A thin plastic cover, 3 mm thick, lies on the front of an aluminium mast and needs holding along its middle. Your part does that, and it is what people see in the recess there.

The recess has a flat floor 76 mm wide and 436 mm high, with corners of 14 mm radius, and is 7 to 8 mm deep. Behind the floor the mast has two M4 threads on the centre line, 154 and 414 mm above the floor's lower edge, in a 6 mm wall; the cover has 4.5 mm holes to match. Nothing may stand out of the recess.

The load is only the cover's own spring and a hand that leans on it. It is wiped with disinfectant. We make 40 a year.

Screw heads directly on a thin formed cover would dent it and could crack it at the holes. One long strip spreads the pressure instead.

I mill it from 3 mm black ABS sheet on a router, which cuts the countersinks too. A laser would melt the edges and give off poisonous fumes. The strip needs no mould and no paint, and it expands like a plastic cover. It is 28 × 432 mm, so it has 2 mm of room at each end and keeps well away from the recess's round corners. Its own corners have a radius of 2 mm.

Two countersunk M4 × 12 screws hold it. Their heads are 9 mm wide and lie flush, with more than 9 mm of strip on either side. Strip and cover take 6 mm of the screw, and nearly 6 mm is left for the mast's wall. At 3 mm thick the strip stays well below the recess's rim.

The model, in CadQuery:

```python
"""Mast band.

x is 0 on the strip's back and runs out of the recess; y is 0 on the centre line; z runs up.
The lower edge of the recess's floor lies at z = 836: BAND_SLOT is 8 larger than the floor on every side.
"""

import cadquery as cq

CLEARANCE = {3: 3.4, 4: 4.5, 5: 5.5, 6: 6.6, 8: 9, 10: 11}
BAND_SLOT = (-46, 46, 828, 1280)
BAND_WIDE = 28
BAND_THICK = 3
BAND_SCREWS = (990, 1250)


def countersunk(body, plane, thread, spots):
    """A hole for an ISO 10642 screw."""
    return body.copyWorkplane(plane).pushPoints(spots).cskHole(CLEARANCE[thread], 2.24 * thread, 90)


bottom, top = BAND_SLOT[2] + 10, BAND_SLOT[3] - 10

band = (
    cq.Workplane("YZ", origin=(0, 0, (bottom + top) / 2))
    .rect(BAND_WIDE, top - bottom)
    .extrude(BAND_THICK)
    .edges("|X")
    .fillet(2)
)
band = countersunk(band, cq.Workplane("YZ", origin=(BAND_THICK, 0, 0)), 4, [(0, z) for z in BAND_SCREWS])

result = band
```
